We need a housing that hangs under a drone, shelters the camera head's controller and carries its pan motor. Measure down from the rim's centre; angles run anticlockwise from the right, seen from above.

- Lid: a flat plate, 114 across, with M3 screws at radius 50 at 90°, 210° and 330°. A foam ring, 106 by 111.6 and 1.5 thick, seals it and should be squeezed to 1.
- Controller: a board 50 square, holes 40 apart, its underside 34 down, put in from above.
- Pan motor: 44 across, bears from below at 64 down, four M3 on a 20 circle at 45°. Two leads go down its 8 mm hollow shaft. Its own plug, 5 square with corners rounded to 1.5, enters from above, 16 to the right.
- Cables pass the wall at 90°, 29 down, and at −20°, 43 down; their plugs need 10 mm.

About 0.9 kg hangs from the motor, 18 N in a hard landing. It works in rain. Yearly need: 40.

One closed pot with only small, plugged openings is the simplest way to keep the board dry, so all of this goes into a single sintered PA12 piece: posts, bosses and ports cost nothing extra there, and 40 a year pay for no mould.

The side wall is 1.6 and the floor 4, because the motor's four screws pull on the floor. It is flat for 48 across under the motor and slopes up to the wall from there, thinning to the wall's 1.6 on the way.

The rim decides the sealing. It is thickened inward to carry the foam ring in a seat 1 deep, and a lip 1 wide outside it meets the lid. The lid stops on that lip, so the foam is always squeezed to 1, however hard the screws are turned. The three screw bosses grow out of the wall below.

Rain would still have two ways in. The lid's screws stand inside the foam ring, so water lying on the lid could creep in under their heads; the three heads are therefore set in neutral-cure silicone. The pan motor's plug leaves up to 1 free all round in its 7 hole, and only the motor's bare face, 42 across inside its chamfer, covers that, by 1.5 at the edge. The same silicone fills this gap, before the board goes in above it. Whoever opens the lid or draws the plug cuts the silicone away and renews it.

Four posts, 8 across, rise from the floor to the board. Bosses and posts have holes for M3 inserts, since the cup will be opened for repairs.

CAD program (FreeCAD, mm):

```python
"""Gimbal cup."""

import math
import FreeCAD as App
import Part
from FreeCAD import Vector

GASKET_FITTED = 1
BASE_D = 114
CUP_SCREW_R = 50  # inside the foam ring, so the heads are set in silicone
CUP_H, CUP_SIDE, CUP_WALL, CUP_FLOOR = 64, 54, 1.6, 4
CUP_SEAL, CUP_LIP = (106, 111.6), 1
DRIVE_D = 44
DRIVE_PCD = 20
DRIVE_BORE = 8
CONTROLLER = (50, 40)  # board size and hole pitch
CLEAR = {2.5: 2.9, 3: 3.4, 4: 4.5, 5: 5.5, 6: 6.6}
Z = Vector(0, 0, 1)


def polar(r, degrees):
    return r * math.cos(math.radians(degrees)), r * math.sin(math.radians(degrees))


def circle_of(r, count, first=0):
    return [polar(r, first + 360 * k / count) for k in range(count)]


def corners(x, y):
    return [(sx * x, sy * y) for sx in (1, -1) for sy in (1, -1)]


def half_section(points, corner=None, radius=0):
    """Face in the XZ plane, with the point of index corner rounded to radius."""
    points = [Vector(x, 0, z) for x, z in points]
    if corner is None:
        return Part.Face(Part.makePolygon(points + points[:1]))
    p = points[corner]
    a = (points[corner - 1] - p).normalize()
    b = (points[(corner + 1) % len(points)] - p).normalize()
    half = a.getAngle(b) / 2
    start = p + a * (radius / math.tan(half))
    end = p + b * (radius / math.tan(half))
    middle = p + (a + b).normalize() * (radius / math.sin(half) - radius)
    lines = Part.makePolygon([end] + points[corner + 1:] + points[:corner] + [start])
    return Part.Face(Part.Wire(lines.Edges + [Part.Arc(start, middle, end).toShape()]))


def half_turn(points, corner=None, radius=0):
    return half_section(points, corner, radius).revolve(Vector(0, 0, 0), Z, 360)


def slot(length, width, depth):
    """Slot along X, centred on the origin, from z = 0 down."""
    s, h = (length - width) / 2, width / 2
    outline = Part.Wire([
        Part.LineSegment(Vector(-s, -h, 0), Vector(s, -h, 0)).toShape(),
        Part.Arc(Vector(s, -h, 0), Vector(s + h, 0, 0), Vector(s, h, 0)).toShape(),
        Part.LineSegment(Vector(s, h, 0), Vector(-s, h, 0)).toShape(),
        Part.Arc(Vector(-s, h, 0), Vector(-s - h, 0, 0), Vector(-s, -h, 0)).toShape(),
    ])
    return Part.Face(outline).extrude(Vector(0, 0, -depth))


CUP_SCREWS = circle_of(CUP_SCREW_R, 3, 90)
DRIVE_SCREWS = circle_of(DRIVE_PCD / 2, 4, 45)
CONTROLLER_Z, CUP_PORTS, CUP_PORT_D = -34, [(-20, -43), (90, -29)], 10  # cable ports, which pass the plugs: angle and height
PAN_PLUG_X, PAN_PLUG_HOLE = 16, 7  # silicone fills the gap round the plug

r, w, low, ledge = BASE_D / 2, CUP_WALL, DRIVE_D / 2 + 2, CUP_SEAL[0] / 2 - 0.2
controller_screws = corners(CONTROLLER[1] / 2, CONTROLLER[1] / 2)

cup = half_turn([(0, 0), (r, 0), (r, -CUP_SIDE), (low, -CUP_H), (0, -CUP_H)], 2, 6)

inside = half_turn([(0, 0), (ledge, 0), (ledge, -2.5), (r - w, -5), (r - w, 1 - CUP_SIDE), (low + 2, CUP_FLOOR - CUP_H), (0, CUP_FLOOR - CUP_H)], 4, 6 - w)
inside.rotate(Vector(0, 0, 0), Z, 210)  # puts the seam within a screw boss
bosses = []
for angle in (90, 210, 330):
    boss = slot(16.6, 8.6, 10)
    boss.translate(Vector(CUP_SCREW_R + 4, 0, 0))
    boss.rotate(Vector(0, 0, 0), Z, angle)
    bosses.append(boss)
for x, y in controller_screws:
    bosses.append(Part.makeCylinder(4, CUP_H, Vector(x, y, CONTROLLER_Z - CUP_H)))
cup = cup.cut(inside.cut(bosses))

holes = [Part.makeCylinder(2, 8, Vector(x, y, -8)) for x, y in CUP_SCREWS]
holes += [Part.makeCylinder(2, 8, Vector(x, y, CONTROLLER_Z - 8)) for x, y in controller_screws]
holes += [Part.makeCylinder(CLEAR[3] / 2, CUP_FLOOR + 2, Vector(x, y, -CUP_H - 1)) for x, y in DRIVE_SCREWS]
holes.append(Part.makeCylinder(DRIVE_BORE / 2, CUP_FLOOR + 2, Vector(0, 0, -CUP_H - 1)))  # cable way
holes.append(Part.makeCylinder(PAN_PLUG_HOLE / 2, CUP_FLOOR + 2, Vector(PAN_PLUG_X, 0, -CUP_H - 1)))
cup = cup.cut(holes)

cup = cup.cut(half_turn([(ledge, 0), (r - CUP_LIP, 0), (r - CUP_LIP, -GASKET_FITTED), (ledge, -GASKET_FITTED)]))  # the gasket's seat

for angle, z in CUP_PORTS:
    cup = cup.cut(Part.makeCylinder(CUP_PORT_D / 2, 6, Vector(*polar(r - 3, angle), z), Vector(*polar(1, angle), 0)))

result = cup.removeSplitter()
Part.show(result)
```
